- Job: the front half of a charging dock's housing. It guides two sprung charging bars and covers the mains charger behind.
- Datum: floor level in the middle of the rear half's front edge; x toward the robot, y across, z up.
- Rear half: 276 mm wide, z 4 to 289, its corners rounded by 45 mm at the top and 16 mm at the bottom, with a lip 1.4 mm thick and 3 mm high. Screws come through it at y ±110, z 90 and 245.
- Bars: 120 × 10 × 8 mm, at z 112 and 128. The robot holds their fronts at x 30; they must float 2 mm back and 3 mm forward.
- Each bar has two sleeves, 6 mm in diameter and 25 mm long, at y ±45, with M4 screw heads at the rear. Springs: 8 mm wide, 12 mm long when fitted, 3 N each.
- A 2 mm plastic sheet, 250 × 196 mm, is glued to the front, from z 38 to 234. Its opening, 126 × 32 mm with its middle at z 120, lets the bars through to the face.
- Lamp: 8 mm, at z 260.
- Load: 90 N if the robot overruns.
- 1,000 a year.

This is a shallow tray with guides inside, all drawn in one direction, so it is injection moulded. Flame-retardant ABS is needed because a mains charger sits behind it.

- **Depth:** 20 mm. The bars' backs then stand 2 mm off the face, which is their travel inward; after that the face stops them.
- **Guides:** four 12.5 mm posts with 6.5 mm bores for the sleeves. A 9 mm well from the front holds each spring. The screw heads can't enter the bores, so they stop the bars 3 mm out.
- **Walls:** 3 mm, with 1.5 degrees of draft at the sides. A rebate takes the rear half's lip.
- **Face:** the front edge is rounded by 10 mm, which leaves about 255 mm of flat width for the 250 mm sheet.
- **Fixing:** four 7 mm bosses take tapping screws from the rear, out of sight.
- **Overrun:** with the sheet glued on, I expect the face to give 1.5 to 3 mm under 90 N; to be tested.

CAD program (FreeCAD, mm):

```python
"""Dock front. The rear half's front edge, x 0 in the brief, lies at x = -274 here; y and z are the same."""

import math
import FreeCAD as App
import Part
from FreeCAD import Vector

WALL = 3
DRAFT = 1.5
LAP_PLAY = 0.2
LIP_T, LIP_H = 1.4, 3  # the rear half's lip, which enters a rebate in this part
BOSS_D = 7
PILOT_D = 2.8
PORT_Z = 120
DOCK_W, DOCK_H, DOCK_R, DOCK_Z, DOCK_EDGE = 276, 285, 45, 4, 10
DOCK_SPLIT = -274
DOCK_FACE = -254
CONTACT_STEP = 16
DOCK_BAR_PITCH = 90
DOCK_BAR_IN = 2
SLEEVE_D = 6
BAR_SPRING_D = 8
BAR_SPRING_L = 12
DOCK_SCREWS = [(s * 110, z) for s in (1, -1) for z in (90, 245)]
DOCK_LAMP_Z = 260
DOCK_LAMP_D = 8
X = Vector(1, 0, 0)
SIDES = (1, -1)


def tan(degrees):
    return math.tan(math.radians(degrees))


DOCK_BAR_GUIDES = [(i * DOCK_BAR_PITCH / 2, PORT_Z - s * CONTACT_STEP / 2) for s in SIDES for i in SIDES]


def cones(seats, diameter, height, flare):
    """Round bosses or wells that widen from each seat along x."""
    return [Part.makeCone(diameter / 2, diameter / 2 + height * tan(flare), height, seat, X) for seat in seats]


def dock_section(inset, x):
    """The dock's outline at x, inset from its skin."""
    less = inset + (x - DOCK_SPLIT) * tan(DRAFT)
    arcs = []
    for side, top, start in ((1, False, -90), (1, True, 0), (-1, True, 90), (-1, False, 180)):
        radius = DOCK_R if top else 16
        y = side * (DOCK_W / 2 - radius)
        z = DOCK_Z + DOCK_H - radius if top else DOCK_Z + radius
        r = radius - less
        angles = [math.radians(start + turn) for turn in (0, 45, 90)]
        arcs.append(Part.Arc(*[Vector(x, y + r * math.cos(a), z + r * math.sin(a)) for a in angles]))
    edges = []
    for arc, following in zip(arcs, arcs[1:] + arcs[:1]):
        edges += [arc.toShape(), Part.makeLine(arc.EndPoint, following.StartPoint)]
    return Part.Wire(edges)


def dock_body(inset, end):
    """The front half of the dock, from the split to its end."""
    x = end - inset
    solid = Part.makeLoft([dock_section(inset, DOCK_SPLIT), dock_section(inset, x)], True, True)
    rim = [e for e in solid.Edges if abs(e.CenterOfMass.x - x) < 0.001]
    return solid.makeFillet(DOCK_EDGE - inset, rim)


def dock_plug(inset, height):
    """Fills the mouth of the dock's front to within inset of its skin."""
    return Part.makeLoft([dock_section(inset, DOCK_SPLIT), dock_section(inset, DOCK_SPLIT + height)], True, True)


DOCK_BAR_X = DOCK_FACE + DOCK_BAR_IN
GUIDE_SEATS, BAR_SPRING_SEATS = ([Vector(x, y, z) for y, z in DOCK_BAR_GUIDES] for x in (DOCK_SPLIT, DOCK_BAR_X - BAR_SPRING_L))

bosses = [Vector(DOCK_SPLIT, y, z) for y, z in DOCK_SCREWS]
front = dock_body(0, DOCK_FACE)
front = front.cut(dock_body(WALL, DOCK_FACE))
front = front.cut(dock_plug(WALL - LIP_T - LAP_PLAY, LIP_H + LAP_PLAY))
front = front.fuse(cones(bosses, BOSS_D, DOCK_FACE - DOCK_SPLIT - 2, 0.6)).removeSplitter()
front = front.cut(cones(bosses, PILOT_D, DOCK_FACE - DOCK_SPLIT - WALL, -0.5))
front = front.fuse(cones(GUIDE_SEATS, 12.5, DOCK_FACE - DOCK_SPLIT - 2, 1)).removeSplitter()  # guides of the bars, with a well for each spring
front = front.cut(cones(GUIDE_SEATS, SLEEVE_D + 0.5, 12, 0.6))
front = front.cut(cones(BAR_SPRING_SEATS, BAR_SPRING_D + 1, BAR_SPRING_L, 1))
front = front.cut(Part.makeCylinder((DOCK_LAMP_D + 0.2) / 2, 12, Vector(DOCK_FACE - 6, 0, DOCK_LAMP_Z), X))

result = front.removeSplitter()
Part.show(result)
```
